Two load rollers under each fork tip sit in a small bogie, which rocks on the pin you are to design. The pin hangs in the two arms of a rocker.

From the fork's middle, along the pin:
- bogie plates from 37 to 47 mm on each side, with dry bushes of bore 20;
- rocker arms from 49 to 63 mm on each side, bored 20;
- the fork's walls at 79 mm.

The worst load is 9 kN, shared by both sides. At every lift the bogie turns 62° against the rocker. That motion belongs in the bushes, not in the arms. Floor dirt and water reach the pin. Make 400 a year.

Bending is mild: 4.5 kN on each side, 14 mm from plate to arm, gives 63 N m, or 80 MPa in a 20 mm pin. The surface matters more, since dry bushes want a hard, smooth partner. So it is turned from quenched and tempered stainless bar, X17CrNi16-2 (1.4057), and ground to 19.96.

Bare 42CrMo4 would be hard enough too, but nothing keeps the floor's water off the pin: it would rust, and the rust would scour the bushes' sliding layer. With a yield point of some 600 MPa the stainless steel bears the 80 easily.

To keep it from turning in the rocker, the first 9 mm under the head are 20.05, tight in one arm only. The rest slides through freely, so only the last 9 mm need pressing.

A head of 26 x 3 stops it on one side and a circlip on the other, in a groove 0.4 outside the arm. The ends reach 66 and 67.5 from the middle, well inside the fork's walls.

The part in CadQuery (millimetres):

```python
"""Bogie pin, of stainless X17CrNi16-2, quenched and tempered."""

import cadquery as cq

PLAY = 0.04  # comes off every running shaft and spigot
TIGHT = 0.05  # a pin's seat in the one cheek that keeps it from turning
CIRCLIP = {16: (15.2, 1, 2.2), 20: (19, 1.2, 2.6), 25: (23.9, 1.2, 3), 30: (28.6, 1.5, 3.5)}  # DIN 471: groove, thickness, width
PIN_D = 20
ROCKER_ARM = (49, 63)
BOGIE_HALF = ROCKER_ARM[1]


def groove(d, z):
    """Corners of a circlip's groove that begins at z, on a shaft of nominal size d."""
    root, t, _ = CIRCLIP[d]
    return (d - PLAY, z), (root, z), (root, z + t + 0.1), (d - PLAY, z + t + 0.1)


d = PIN_D
half = BOGIE_HALF
seat = 10

neck = ((d + TIGHT, -half), (d + TIGHT, seat - half - 1), (d - PLAY, seat - half))
# half section through (diameter, z) corners
corners = (
    (0, -half - 3),
    (d + 6, -half - 3),
    (d + 6, -half),
    *neck,
    *groove(d, half + 0.4),
    (d - PLAY, half + 4.5),
    (0, half + 4.5),
)
pin = (
    cq.Workplane("XZ")
    .polyline([(diameter / 2, z) for diameter, z in corners])
    .close()
    .revolve(360, (0, 0, 0), (0, 1, 0))
    .faces("<Z")
    .edges()
    .chamfer(0.5)
    .faces(">Z")
    .edges()
    .chamfer(1)
)

result = pin
```
